A robot's forearm is tilted by a rod. This part turns with a reducer at the shoulder and pulls that rod. Datum: the reducer's axis and the face on which its case sits, outward positive; mm.

- Reducer: flange 336 across and 30 thick, pilot 240 across and 4 deep, 16 M12 screws on a 310 circle, one 12 mm dowel on the same circle.
- Rod pin: 45 across, 360 from the axis, its inner end at −4 with an M12 thread for a screw from the inner side.
- The rod's eye starts at +57, with a 13 mm spacer before it.
- The robot's arm passes at −30.
- Peak torque 12.25 kN m. The rod then pulls 34 kN square to the lever, and 78 kN at 26 degrees to it at the ends of travel. Holding takes up to 29 kN.
- 300 a year, in foundry dust.

The rod runs outside the reducer's flange, so the lever has to step round it. A plate 24 mm thick carries the reducer and leaves 6 mm to the arm. From 185 mm out, clear of the flange, the lever thickens to 68 mm and gives the pin a 49 mm deep bore. That stepped shape is sand-cast in ductile iron, with a pocket between hub and pin to save weight. Pilot, hub face, pin face and bore are ground. The casting has 3 mm of stock on them, most of it turned, milled or bored off before grinding. The 0.4 mm that grinding alone would want is less than a sand casting of this size varies, so some would not clean up. The floors of the pilot's recess and of the pin's bore have 3 mm too, and are only turned and bored. They lie just 0.5 mm behind the reducer's pilot and 1 mm behind the pin; left as cast, they could hold the reducer off its seat and keep the pin from being drawn home.

The weak place is the neck, where only the 24 mm plate remains, 254 mm wide. The rod's pull acts 89 mm outside its middle. Holding, 29 kN at 26 degrees bends it to about 95 MPa. The 78 kN peak gives 70 kN × 89 mm over 24,400 mm³ = 255 MPa in bending alone, which already reaches the yield of the softer ductile irons. With the direct pull and the bending across the plate's width it is about 290 MPa. Drive torque must therefore be limited near the ends of travel: to 7 kN m over the last 20 degrees, which keeps the neck at about 170 MPa or less. Holding there takes 4.6 kN m, which leaves 2.4 to brake a falling forearm, a third of what full torque leaves, so it must slow down before it gets there. An emergency stop on the motor's brake heeds no such limit: the iron must be a grade that yields at 370 MPa or more, above the 290.

The step from plate to lever has a radius of 10 mm in its inner corner, on the side that is stretched when the rod pulls away from the hub. A sharp corner can double the stress there. With the radius it is still about a quarter above the figures for the plain plate: some 360 MPa at the 78 kN peak, just under the iron's 370. The flange ends 17 mm from the step, so 7 mm stay free. The hub face is turned and ground only to 3 mm outside the flange, and the radius stays as cast.

The model, in CadQuery:

```python
"""Crank."""

import cadquery as cq
from math import cos, radians, sin, sqrt, tan

CRANK = 360                             # crank and tail of the forearm
CLEAR = {5: 5.5, 6: 6.6, 8: 9, 10: 11, 12: 13.5, 16: 17.5, 20: 22}
DOWEL = 12
PRESSED = DOWEL - 0.03
SUNK_HEAD = {8: 17.9, 12: 26.9}         # ISO 10642

RUN = 0.05                              # running clearance on a radius
DRAFT = 1                               # degrees, of the castings' sides
HUB_Y = 122                             # reducer's seat on the crank, from the robot's middle
CRANK_CASE = (168, 143, 121)            # RV-500N class
CASE_SCREW_IN = 13                      # screws from the flange's edge
PILOT_R, PILOT_H = 120, 4
HUB_PIN = 11.25                         # direction of the dowel between hub and reducer
HUB_R = 188
CRANK_T, CRANK_IN = 24, HUB_Y - 24      # hub behind the reducer's flange
CRANK_FACE = 166                        # outer face of the lever, toward the rod
PIN_R = 22.5
PIN_BORE = PIN_R + 0.03                 # of the crank and the forearm's tail
CRANK_PIN_END = 118
STEP_X, STEP_R = CRANK_CASE[0] + 17, 10     # step from plate to lever, and the radius in its corner


def outline(y, x, r):
    """Section at y of the drafted hull around a circle of radius r at x and the pin's boss."""
    draft = (y - CRANK_IN) * tan(radians(DRAFT))
    c = (r - 50) / (CRANK - x)
    s = sqrt(1 - c * c)
    r1, r2 = r - draft, 50 - draft
    return (
        cq.Workplane("XZ", origin=(0, y, 0))
        .moveTo(x + r1 * c, r1 * s)
        .threePointArc((x - r1, 0), (x + r1 * c, -r1 * s))
        .lineTo(CRANK + r2 * c, -r2 * s)
        .threePointArc((CRANK + r2, 0), (CRANK + r2 * c, r2 * s))
        .close()
        .val()
    )


def make_crank():
    """Origin on the reducer's axis, x toward the pin, y outward; the reducer's seat, the brief's datum, is at y = HUB_Y."""
    plate = cq.Workplane(obj=cq.Solid.makeLoft([outline(CRANK_IN, 0, HUB_R), outline(HUB_Y, 0, HUB_R)], True))

    # beside the reducer's flange
    lever = cq.Workplane(obj=cq.Solid.makeLoft([outline(HUB_Y, 150, 100), outline(CRANK_FACE, 150, 100)], True))
    low = HUB_Y - 0.05          # the radius runs out just inside the plate
    step = (                    # room of the flange, with the draft of the sides
        cq.Workplane("XY")
        .polyline([(0, low), (STEP_X + 0.4, low), (STEP_X + 1.4, low + 57), (0, low + 57)])
        .close()
        .extrude(HUB_R, both=True)
        .edges(cq.selectors.NearestToPointSelector((STEP_X, HUB_Y, 0)))
        .fillet(STEP_R)
    )

    # hollow between hub and pin
    depth = CRANK_FACE - CRANK_IN - 18
    rim = (
        cq.Workplane("XZ", origin=(0, CRANK_FACE, 0))
        .polyline([(208, -64), (306, -42), (306, 42), (208, 64)])
        .close()
        .val()
    )
    floor = rim.offset2D(-depth * tan(radians(2)), "intersection")[0].translate(cq.Vector(0, -depth, 0))
    hollow = cq.Workplane(obj=cq.Solid.makeLoft([rim, floor], True))

    hub = cq.Plane(origin=(0, HUB_Y, 0), xDir=(1, 0, 0), normal=(0, 1, 0))
    pin = cq.Plane(origin=(0, CRANK_FACE, 0), xDir=(1, 0, 0), normal=(0, 1, 0))
    screw_r = CRANK_CASE[0] - CASE_SCREW_IN
    return (
        plate.union(lever.cut(step))
        .cut(hollow)
        .copyWorkplane(cq.Workplane(hub))
        .pushPoints([(0, 0)])
        .cboreHole(150, 2 * (PILOT_R + RUN), PILOT_H + 0.5)
        .copyWorkplane(cq.Workplane(pin))
        .pushPoints([(CRANK, 0)])
        .hole(2 * PIN_BORE, CRANK_FACE - CRANK_PIN_END + 1)
        .copyWorkplane(cq.Workplane(hub))
        .polarArray(screw_r, 0, 360, 16)
        .hole(12)
        .copyWorkplane(cq.Workplane(hub))
        .pushPoints([(screw_r * cos(radians(HUB_PIN)), screw_r * sin(radians(HUB_PIN)))])
        .hole(PRESSED)
        .copyWorkplane(cq.Workplane("XZ", origin=(0, CRANK_IN, 0)))
        .pushPoints([(CRANK, 0)])
        .cskHole(CLEAR[12], SUNK_HEAD[12] + 0.4, 90, CRANK_PIN_END - CRANK_IN)
    )


result = make_crank()
```
